We need the main body of a walking robot's left thigh, 200 a year. Datum is the knee axis on the leg's middle plane. The knee drive's axis lies 163 mm up and 4 ahead. The drive comes from outboard onto a face at 7.5 mm, with a 112 mm body, 88 mm pilot and six M5 threads on a 101 mm circle. Its crank sweeps 55 mm radius through the front, 10 to 20 mm inboard, and a link runs 21 to 33 mm inboard. A separate plate closes the thigh 35 mm inboard. The shank's head reaches 22 mm outboard and turns in a 30 x 10 mm bearing centred 30 mm outboard, loaded to 3.5 kN. The knee bends 0 to 150°, and crank and shank must each be stopped at both ends against 192 N m. The hip's 126 N m arrives through the closing plate. The calf folds up behind. A cap holds the bearing by three M3 threads on a 36 mm circle. An outer cover needs three M3 threads: 46 mm ahead and 95 up, 4 behind and 83 up, 35 ahead and 23 up. The drive's lead crosses the thigh in a bush of 12 mm outside diameter, 97 mm up and 7 behind.

One block has to hold the drive and the outer knee bearing in line, so it is milled from 7075: the linkage's room from inside, the two seats from outside. A trough rounds the edges that a chamfer mill can't follow, and it is then anodised.

An 8 mm web carries the drive, and an 8 mm cheek carries the bearing against a 1 mm shoulder. The crank sweeps only the front, so six pillars stand behind it at 54 mm radius, and a lug ahead takes one more screw. Two pillars hold 6 mm dowels 76 mm apart, which carry the hip's 126 N m at about 1.7 kN each. The other four take M5 screws.

The end pillars have flats that stop the crank. At 49 mm radius they take 192 / 0.049 = 3.9 kN. A second lug, 43 mm wide, hangs over the knee and meets the shank at both ends of its travel. A hollow of 34 mm radius in the rear edge makes room for the folded calf.

CAD program (build123d, mm):

```python
"""Left thigh frame.

The origin is the hip pitch axis on the leg's middle plane, 285 above the knee axis; X points forward, Y outboard and Z up.
"""

import math
from dataclasses import dataclass
from functools import cache
from build123d import *

THIGH = 285
SHANK = 345
RANGE = {"hip roll": (-18, 38), "hip yaw": (-50, 45), "hip pitch": (-115, 90), "knee": (0, 150), "ankle pitch": (-45, 20), "ankle roll": (-15, 15),
         "shoulder pitch": (-180, 90), "shoulder roll": (-20, 120), "arm twist": (-90, 90), "elbow": (-150, 0), "forearm twist": (-90, 90),
         "wrist 1": (-75, 40), "wrist 2": (-40, 40), "neck yaw": (-80, 80), "neck pitch": (-25, 25)}
CLEAR = {2.5: 2.9, 3: 3.4, 4: 4.5, 5: 5.5, 6: 6.6, 8: 9}
N7 = 0.02
CABLE_BUSH = (10, 12, 8)
FRAME_DOWEL = 6
PINNED = {3: 2.98, 6: 5.97, 10: 9.97}  # reamed holes of pressed dowels


@dataclass(frozen=True)
class Faces:
    """What a link sees of a joint unit. The mounting face is z = 0 and the output points to +z."""
    name: str
    od: float
    nose: float  # pilot of the mounting face
    mount_circle: float
    mount_count: int
    plate: float  # thickness of the link that carries the unit
    out: float  # height of the output face
    flange: float
    pilot: float  # of the output
    out_circle: float
    out_count: int
    screw: float


@dataclass(frozen=True)
class Unit(Faces):
    """A unit that the maker builds."""
    cap: float  # flange of the bearing cap
    roller: tuple  # crossed roller bearing: bore, outside, width, roller circle
    seal_od: float
    gear_d: float
    gear_length: float
    teeth: tuple  # of the Wolfrom reducer's sun, and of the planets' large and small step
    module: float
    widths: tuple  # of the teeth of those two steps
    gear_hub: float  # the output ring gear's hub stands this far into the roller bearing
    stator: tuple  # outside, stack, length over the windings, bore, slots
    rotor_bore: float
    hub_screw: float
    drive_pin: float

    fixed_ring = property(lambda u: u.teeth[0] + 2 * u.teeth[1])
    output_ring = property(lambda u: sum(u.teeth))
    ratio = property(lambda u: round((1 + u.fixed_ring / u.teeth[0]) / (1 - u.fixed_ring * u.teeth[2] / (u.output_ring * u.teeth[1])), 2))
    roller_z = property(lambda u: -u.cap - 1.5)
    roller_top = property(lambda u: u.roller_z + u.roller[2])
    web_z = property(lambda u: u.roller_z - u.gear_length)
    orbit = property(lambda u: u.module * (u.teeth[0] + u.teeth[1]))
    cage_d = property(lambda u: u.orbit + 7)
    large_step = property(lambda u: (u.web_z + CAGE_ROOM, u.web_z + CAGE_ROOM + u.widths[0]))
    small_step = property(lambda u: (u.large_step[1] + STEP_GAP, u.large_step[1] + STEP_GAP + u.widths[1]))
    plate_z = property(lambda u: u.small_step[1] + CAGE_ROOM)
    hub_z = property(lambda u: u.roller_z + u.gear_hub)
    shaft_z = property(lambda u: u.web_z - 1 - ROTOR_BEARING[2])
    socket_z = property(lambda u: u.shaft_z - 2 * SUN_SHANK[2])
    stack_z = property(lambda u: u.web_z - 10)
    end_turns = property(lambda u: (u.stator[2] - u.stator[1]) / 2)
    rear_z = property(lambda u: u.stack_z - u.stator[1] - u.end_turns - 1)
    board_z = property(lambda u: u.rear_z - BOARD_LIFT)
    lead_z = property(lambda u: u.board_z - BOARD_T - SOCKET_HIGH)
    length = property(lambda u: CARRIER_T + COVER_HIGH - u.rear_z)
    hub_circle = property(lambda u: (u.roller[0] + TUBE_OD) / 2)
    cover_circle = property(lambda u: (u.od + u.stator[0]) // 2)


LARGE = Unit("Large", 112, 88, 101, 6, 8, 17.5, 74, 50, 62, 8, 5, cap=4, roller=(50, 80, 13, 64.3), seal_od=82, gear_d=90, gear_length=22, teeth=(33, 49, 38),
             module=0.6, widths=(7, 7), gear_hub=5, stator=(100, 15, 27, 75, 24), rotor_bore=62, hub_screw=5, drive_pin=8)
TUBE_OD = 12
SUN_SHANK = (17, 15, 5)
CAGE_ROOM = 2
STEP_GAP = 0.5
ROTOR_BEARING = (17, 26, 5)  # 6803
CARRIER_T = 3
COVER_HIGH = 20
BOARD_T = 1.6
BOARD_LIFT = 8.5
SOCKET_HIGH = 3.7  # middle of a drive board's sockets above it
THIGH_PLATE_Y = (-43, -35)
THIGH_OUT_Y = 32
KNEE_UNIT = (4, -122)
KNEE_FACE = -10  # output face of the knee unit
KNEE_MOUNT = KNEE_FACE + LARGE.out
KNEE_LEVER, KNEE_LEVER_ANGLE = 42, 16.4  # from the thigh's line toward the front, with the leg straight: both ends of the range are equally far from dead centre
SHANK_STOP = (8, 47)  # front edge and tip of the lug that stops the shank, from the knee's axis
CRANK_HEAD, CRANK_STOP = (55, 22), (47, 52.9)  # radius and half angle of the crank's head; the radii between which it meets its stops
LINK_BUSH, LINK_EYE = (16, 18, 12), 13  # bore, outside and length; radius of the link's eyes
LEVER_FACE = -20  # of the crank and of the shank's head, beside the link
KNEE_LINK_Y = (LEVER_FACE - 1 - LINK_BUSH[2], LEVER_FACE - 1)
KNEE_HALF = 22  # outer face of the shank's head
KNEE_CHEEK, KNEE_ROOM = KNEE_HALF + 2, -208  # faces of the thigh frame beside it and above it
KNEE_BEARING = (17, 30, 10)
KNEE_SHOULDER = (27, 1)  # bore and thickness of the shoulder behind each bearing
KNEE_CAP_CIRCLE = 36
THIGH_PILLAR_R, THIGH_PILLARS = 54, range(105, 256, 30)  # pillars for screws and dowels, behind the crank's sweep
THIGH_LUG = (62, 51)  # radius and angle of the screw ahead of that sweep
THIGH_COVER_SCREWS = [(46, -190), (-4, -202), (35, -262)]
THIGH_CABLE = (-7, -188)  # where the lead crosses the thigh
ANKLE_UNITS = {"upper": (4, -92, -1), "lower": (4, -160, 1)}  # x, z and the side of the output
CUT = Mode.SUBTRACT
FAR = 400


def view(axis, level):
    return {"z": Plane.XY.offset(level), "y": Plane.XZ.offset(-level), "x": Plane.YZ.offset(level)}[axis]


def pad(sketch, axis, start, end, mode=Mode.ADD, draft=0):
    """Extrudes a sketch from start to end along the axis; with draft it narrows on the way."""
    way = Vector(*(float(axis == a) for a in "xyz")) * math.copysign(1, end - start)
    faces = [face if face.normal_at().dot(way) > 0 else -face for face in (view(axis, start) * sketch).faces()]
    extrude(faces, abs(end - start), dir=way, taper=draft, mode=mode)


def discs(d, *centres):
    with BuildSketch(mode=Mode.PRIVATE) as sketch:
        with Locations(*(centres or [(0, 0)])):
            Circle(d / 2)
    return sketch.sketch


def holes(d, centres, axis, start, end):
    pad(discs(d, *centres), axis, start, end, CUT)


def polar(radius, angle, centre=(0, 0)):
    return centre[0] + radius * math.cos(math.radians(angle)), centre[1] + radius * math.sin(math.radians(angle))


def circle_of(d, count, first=0, centre=(0, 0)):
    return [polar(d / 2, first + 360 * k / count, centre) for k in range(count)]


def closed(corners):
    """A sketch through corners in turn; each is one point, or the three points of an arc."""
    edges = []
    for here, after in zip(corners, corners[1:] + corners[:1]):
        if len(here) == 3:
            edges.append(Edge.make_three_point_arc(*here))
        if (after[0] - here[-1]).length > 1e-6:
            edges.append(Edge.make_line(here[-1], after[0]))
    face = Face(Wire(edges))
    return Sketch([face if face.normal_at().Z > 0 else -face])


def outline(*points):
    """A polygon through (u, v) or (u, v, corner radius)."""
    corners = []
    for k, p in enumerate(points):
        here = Vector(*p[:2])
        if len(p) < 3 or not p[2]:
            corners.append([here])
            continue
        a, b = ((Vector(*q[:2]) - here).normalized() for q in (points[k - 1], points[(k + 1) % len(points)]))
        half = math.acos(a.dot(b)) / 2
        corners.append([here + a * (p[2] / math.tan(half)), here + (a + b).normalized() * (p[2] / math.sin(half) - p[2]), here + b * (p[2] / math.tan(half))])
    return closed(corners)


def rect(u0, u1, v0, v1, radius=0):
    return outline((u0, v0, radius), (u1, v0, radius), (u1, v1, radius), (u0, v1, radius))


def belt(*circles):
    """The outline of a belt laid anticlockwise round circles (u, v, radius); a negative radius presses in from outside."""
    normals = []
    for a, b in zip(circles, circles[1:] + circles[:1]):
        normals.append(math.degrees(math.atan2(b[1] - a[1], b[0] - a[0]) - math.acos((a[2] - b[2]) / math.dist(a[:2], b[:2]))))
    corners = []
    for k, (u, v, r) in enumerate(circles):
        start = normals[k - 1]
        sweep = (normals[k] - start) % 360 if r > 0 else -((start - normals[k]) % 360)
        corners.append([Vector(*polar(r, start + sweep * t, (u, v))) for t in (0, 0.5, 1)])
    return closed(corners)


def mount_points(u, centre=(0, 0), clock=0):
    return circle_of(u.mount_circle, u.mount_count, clock + 180 / u.mount_count, centre)


def mount_seat(u, axis, face, way, centre=(0, 0), clock=0):
    """Pilot bore and screw holes of the plate that carries a unit, whose output points this way along the axis."""
    holes(u.nose, [centre], axis, face, face + way * u.plate)
    holes(CLEAR[u.screw], mount_points(u, centre, clock), axis, face, face + way * u.plate)


KNEE = (0, -THIGH)
PILLARS = [polar(THIGH_PILLAR_R, angle, KNEE_UNIT) for angle in THIGH_PILLARS]
THIGH_DOWELS = PILLARS[1::3]  # they line up the knee's two bearings and carry the hip's torque
THIGH_SCREWS = [polar(*THIGH_LUG, KNEE_UNIT), *(p for p in PILLARS if p not in THIGH_DOWELS)]
KNEE_PIN = polar(KNEE_LEVER, 90 - KNEE_LEVER_ANGLE)
KNEE_STOPS = RANGE["knee"]  # at both, shank and crank each meet the thigh frame, so that neither can be forced through dead centre
THIGH_CIRCLES = [(*KNEE_UNIT, 59), (-51, -209, -34), (*KNEE, 26), (19, 5 - THIGH, 28), (29, -200, 32)]  # the hollow takes the calf in a deep squat


def thigh_outline(inset=0):
    return belt(*((x, z, r - inset) for x, z, r in THIGH_CIRCLES))


def shank_outline():
    (x, upper, _), (_, lower, _) = ANKLE_UNITS.values()
    with BuildSketch(mode=Mode.PRIVATE) as side:
        add(belt((0, 0, 26), (-60, -46, -42), (x, upper, 30), (x, lower, 30), (-120, -232, -102), (0, -SHANK, 13), (x + 4, lower, 31), (x + 4, upper, 31)))
        add(belt((0, 0, 25), (*KNEE_PIN, LINK_EYE)))
    return side.sketch


def shank_stop():
    """A lug of the thigh frame. The straight leg's lever meets it from the front, and the folded shank from behind."""
    front, tip = SHANK_STOP
    with BuildSketch(mode=Mode.PRIVATE) as lug:
        add(thigh_outline() & rect(-FAR, front, tip - THIGH, KNEE_ROOM))
        for stop in KNEE_STOPS:
            add(Pos(*KNEE) * Rot(0, 0, -stop) * shank_outline(), mode=CUT)
    return lug.sketch


def on_stop_face(radius, angle, way, r, centre=(0, 0)):
    """A circle of a belt that touches a radial face at this radius, from its anticlockwise (way 1) or clockwise side."""
    return *polar(abs(r), angle + way * 90, polar(radius, angle, centre)), r


def knee_bearing_seat(inside, outside):
    bore, thick = KNEE_SHOULDER
    holes(bore, [KNEE], "y", inside, outside)
    holes(KNEE_BEARING[1] - N7, [KNEE], "y", inside + math.copysign(thick, outside - inside), outside)
    holes(3, circle_of(KNEE_CAP_CIRCLE, 3, 270, KNEE), "y", inside, outside)


@cache
def make_left_thigh_frame():
    inner, web = THIGH_PLATE_Y[1], KNEE_MOUNT - LARGE.plate
    with BuildPart() as frame:
        pad(thigh_outline(), "y", inner, THIGH_OUT_Y)
        lug = [(*polar(65, THIGH_LUG[1] + way * 11, KNEE_UNIT), -5.5) for way in (-1, 1)]
        pad(belt((*KNEE_UNIT, 59), lug[0], (*THIGH_SCREWS[0], 5.5), lug[1]), "y", inner, inner + 16)
        straight, bent = (90 - KNEE_LEVER_ANGLE - stop + way * CRANK_HEAD[1] for stop, way in zip(KNEE_STOPS, (1, -1)))  # the two end pillars have flats that stop the crank
        room = [(*KNEE_UNIT, 56), on_stop_face(CRANK_STOP[1], straight, -1, 3.3, KNEE_UNIT), on_stop_face(CRANK_STOP[0], straight, 1, -2, KNEE_UNIT)]
        for angle, pillar in zip(THIGH_PILLARS[1:], PILLARS[1:]):  # the room of crank and link goes round the pillars, and is open at the knee
            room += [(*polar(51, angle - THIGH_PILLARS.step / 2, KNEE_UNIT), 5), (*pillar, -5.5)]
        room[-1:] = [on_stop_face(radius, bent, -1, -2, KNEE_UNIT) for radius in (CRANK_STOP[0], CRANK_HEAD[0] + 2)]
        pad(belt(*room, (*THIGH_CABLE, 7), (0, -230, 14), (44, -230, 13), (29, -200, 29.5)), "y", inner, web, CUT)
        pad(rect(-80, 80, -FAR, KNEE_ROOM), "y", inner, KNEE_CHEEK, CUT)  # room of the shank's head
        pad(shank_stop(), "y", LEVER_FACE + 1, KNEE_CHEEK)
        fillet([edge for edge in frame.edges().filter_by(Axis.Y).filter_by_position(Axis.Z, KNEE_ROOM - 0.1, KNEE_ROOM + 0.1) if edge.is_interior], 5.5)
        pad(rect(40, 80, -FAR, -185), "y", inner, KNEE_LINK_Y[1] + 2, CUT)  # and of the link's bow
        with BuildSketch(mode=Mode.PRIVATE) as seat:  # the knee unit sinks in from outside
            add(discs(LARGE.od + 1, KNEE_UNIT))
            add(rect(-14, 39, -195, -150, 6))
        pad(seat.sketch, "y", KNEE_MOUNT, THIGH_OUT_Y, CUT)
        mount_seat(LARGE, "y", KNEE_MOUNT, -1, KNEE_UNIT, 270)
        holes(CABLE_BUSH[1], [THIGH_CABLE], "y", web, KNEE_MOUNT)
        knee_bearing_seat(KNEE_CHEEK, THIGH_OUT_Y)
        holes(5, THIGH_SCREWS, "y", inner, inner + 13)
        holes(PINNED[FRAME_DOWEL], THIGH_DOWELS, "y", inner, inner + 13)
        holes(3, THIGH_COVER_SCREWS, "y", THIGH_OUT_Y, THIGH_OUT_Y - 9)
    return frame.part


result = make_left_thigh_frame()
```
